Design the yoke that joins the three limbs of a 1000 kVA dry transformer's core. The same part is used at the top and, turned over, at the foot: 300 a year.

The limbs stand 530 mm apart. Each is stepped, to fill a round coil: its five packets are 240, 215, 180, 135 and 80 mm wide, and together 70, 126, 172, 210 and 236 mm deep. The outer limbs end in a 45° cut across their full width. The middle one ends in a 90° point on the yoke's centre line.

Three M16 clamping bolts, in insulating sleeves of 19 mm, cross the yoke from front to back. They lie on the limbs' centre lines, 24 mm outside the yoke's own centre line.

The low-voltage coils have 15 turns at 231 V, 50 Hz. Keep the flux between 1.5 and 1.7 T, and the losses low, since the transformer is only air-cooled. Outside air, with its dust and damp, reaches the core.

The yoke repeats the limbs' five steps, so each packet meets its own and the flux need not crowd across from one to another. That gives 44,330 mm² of section. With 96% of steel in the stack, the flux is 231 / (4.44 x 50 x 15 x 0.0426) = 1.63 T.

Grain-oriented steel loses least when the flux follows its grain, which here runs along the yoke. The ends are therefore mitred at 45°, and a 90° vee takes the middle limb's point, so the flux turns at the joints. Sheets of 0.3 mm keep eddy currents small.

Strips are sheared on the mitre, notched, punched and stacked; a coat of paint keeps damp out. The widest packet is 1300 mm long.

The three holes are 20 mm, for the 19 mm sleeves. Their 24 mm offset keeps them out of the joints: 14 mm of steel remains above the vee and 7 mm beside each mitre. On the centre line they would cut into both.

CAD program (build123d, mm):

```python
"""Core yoke. About its middle line, with the vee for the centre limb toward -z; the bolts pass through it in insulating sleeves."""

import math
from build123d import *

CORE_STEPS = ((240, 70), (215, 126), (180, 172), (135, 210), (80, 236))
LIMB_PITCH = 530
LIMB_X = (-LIMB_PITCH, 0, LIMB_PITCH)
CORE_HALF = CORE_STEPS[-1][1] / 2
PRESS_GAP = 24
YOKE_HOLE = 20
X = Vector(1, 0, 0)
Y = Vector(0, 1, 0)
CUT = Mode.SUBTRACT


def about(size, middle=0):
    """The two ends of a size that lies evenly about its middle."""
    return middle - size / 2, middle + size / 2


def outline(points):
    """A closed sketch through (u, v) corners; (u, v, radius) is a rounded one."""
    spots, corners = [Vector(*p[:2]) for p in points], []
    for k, (point, at) in enumerate(zip(points, spots)):
        back, on = (spots[k - 1] - at).normalized(), (spots[(k + 1) % len(spots)] - at).normalized()
        radius, half = point[2] if len(point) > 2 else 0, math.radians(back.get_angle(on)) / 2
        reach = radius / math.tan(half)
        corners.append([at + back * reach, at + (back + on).normalized() * (radius / math.sin(half) - radius), at + on * reach] if radius else [at])
    sides = [Edge.make_line(a[-1], b[0]) for a, b in zip(corners[-1:] + corners, corners) if (b[0] - a[-1]).length > 1e-6]
    with BuildSketch() as sketch:
        make_face(sides + [Edge.make_three_point_arc(*corner) for corner in corners if len(corner) > 1])
    return sketch.sketch


def prism(sketch, axis, ends, mode=Mode.ADD):
    """Extrudes a sketch between two ends along X (drawn in y, z), Y (in x, z) or Z (in x, y)."""
    plane = Plane.YZ if axis == X else Plane.XZ if axis == Y else Plane.XY
    extrude(Pos(axis * ends[0]) * plane.location * sketch, ends[1] - ends[0], dir=axis, mode=mode)


def bosses(d, starts, along, length, mode=Mode.ADD):
    with Locations(*(Plane(start, z_dir=along) for start in starts)):
        Cylinder(d / 2, length, align=(Align.CENTER, Align.CENTER, Align.MIN), mode=mode)


def holes(d, starts, along, depth):
    if starts:
        bosses(d, starts, along, depth, CUT)


def core_leg(corners):
    """Packets of sheet with 45 degree mitres; corners gives a packet's outline from half its width."""
    with BuildPart() as piece:
        for width, depth in CORE_STEPS:
            prism(outline(corners(width / 2)), Y, about(depth))
    return piece.part


p = LIMB_PITCH
packets = core_leg(lambda h: [(-p - h, h), (h - p, -h), (-h, -h), (0, 0), (h, -h), (p - h, -h), (p + h, h)])
with BuildPart() as piece:
    add(packets)
    holes(YOKE_HOLE, [(x, -CORE_HALF, PRESS_GAP) for x in LIMB_X], Y, 2 * CORE_HALF)

result = piece.part
```
